- A fingertip on the back of a toy drone presses this part, which works a small switch on the circuit board inside.
- Datum: top of the switch's plunger, z 0, on the plunger's axis.
- Plunger: 3.5 mm across; it stands 3.5 mm out of the switch body, travels 0.3 mm and needs 1.6 N. A spring in the switch returns it.
- Housing: a round hole 8.7 mm wide on the same axis. Its inner rim is at z 5.85 and the outer skin at z 8.5 on the axis; the skin slopes down 4° toward the tail.
- The part must not fall out when the drone is turned over, nor switch it on when the drone is slipped into a pouch.
- It is fitted to the switch before the housing comes down over it.
- Dry outdoor use, 100,000 a year.

The plunger ends 8.5 mm below the skin, so the button is a long cap that bridges the gap. It is moulded in ABS like the skin around it.

Its lower end is a socket with a lead-in. The bore is 3.6 mm on a 3.5 mm plunger over 1.6 mm, and a shoulder above it rests on the plunger's top and passes on the finger's push. A press fit would be too tight: with a 3.43 mm bore the 0.07 mm is 2% of the diameter, and a closed ABS ring with a 1.2 mm wall would grip a nylon plunger with about 14 MPa and take some 60 N to push on, about twice what small tactile switches are commonly rated to bear. At 3.6 mm the button slips on without force, even with bore and plunger each 0.05 mm off size; a light grip would need closer sizes than moulding holds. Until the housing is on, the board must stay upright, as the button only stands on the plunger. After that a 10 mm flange, which can't pass the 8.7 mm hole, keeps the button in without any grip. The flange stops 0.4 mm below the rim and never holds the switch down. When the drone is turned over, the button slides out by that 0.4 mm, and 1.2 mm of the bore stays on the plunger.

The head is 8 mm across, with 0.35 mm of air all round so that it doesn't bind if board and housing are slightly out of line. Pressed at its edge, the loose button can lean until the head touches the hole; it bears there with only about 0.3 N, so it still slides. On its axis it ends only 0.1 mm above the skin; the skin slopes, so the tail edge of the flat top stands 0.36 mm proud. A pouch still won't press it: 1.6 N over the 7.2 mm top is 39 kPa, far more than cloth gives. The middle is cored out, which thins the section and reduces sink marks on the top.

The part in FreeCAD (millimetres):

```python
"""Power button, drawn at its height in the drone: the plunger's top, z 0 in the brief, is at z 47.5 here."""

import FreeCAD as App
import Part
from FreeCAD import Vector

WALL = 1.2
THIN = 1.0
SPINE = [(-80, 51.6), (-77, 52.8), (-66, 56), (-52, 57), (-25, 57.2), (9, 55.5), (30, 52.6), (45, 49.3), (52, 46.8), (64, 39)]
BUTTON_Y = 2
BUTTON_D = 8
BUTTON_FLANGE_Z = 52.95
BOARD_Z, BOARD_T = 39.5, 1.0
SWITCH_H = 3.5
PLUNGER_D = 3.5
PLUNGER_H = 3.5


def turned(profile):
    """A body of revolution through (diameter, height) steps."""
    points = [Vector(0, 0, profile[0][1]), *(Vector(d / 2, 0, z) for d, z in profile), Vector(0, 0, profile[-1][1])]
    face = Part.Face(Part.makePolygon(points + points[:1]))
    return face.revolve(Vector(0, 0, 0), Vector(0, 0, 1), 360)


def along(rows, s):
    """The values at s on a smooth curve through rows (s, ...), which never overshoots them."""
    k = max(0, min(sum(r[0] <= s for r in rows) - 1, len(rows) - 2))
    step = rows[k + 1][0] - rows[k][0]
    t, values = (s - rows[k][0]) / step, []
    for i in range(1, len(rows[0])):
        rates = [(b[i] - a[i]) / (b[0] - a[0]) for a, b in zip(rows, rows[1:])]
        slopes = [rates[0], *(2 * p * q / (p + q) if p * q > 0 else 0 for p, q in zip(rates, rates[1:])), rates[-1]]
        values.append((1 + 2 * t) * (1 - t) ** 2 * rows[k][i] + t * (1 - t) ** 2 * step * slopes[k] + t * t * (3 - 2 * t) * rows[k + 1][i] + t * t * (t - 1) * step * slopes[k + 1])
    return values


PLUNGER_TOP = BOARD_Z + BOARD_T + SWITCH_H + PLUNGER_H

top, flange = along(SPINE, BUTTON_Y)[0], BUTTON_FLANGE_Z
button = turned([(BUTTON_D - 2.2, PLUNGER_TOP - 2), (BUTTON_D - 2, flange - THIN), (BUTTON_D + 2, flange - THIN), (BUTTON_D + 2, flange), (BUTTON_D, flange), (BUTTON_D - 0.1, top - 0.2), (BUTTON_D - 0.8, top + 0.1)])
# The bore is loose on the plunger, so that the button goes on without loading the switch
bore = turned([(PLUNGER_D + 0.4, PLUNGER_TOP - 2), (PLUNGER_D + 0.1, PLUNGER_TOP - 1.6), (PLUNGER_D + 0.1, PLUNGER_TOP), (PLUNGER_D - 0.6, PLUNGER_TOP), (PLUNGER_D - 0.8, top - WALL)])

result = button.cut(bore)
Part.show(result)
```
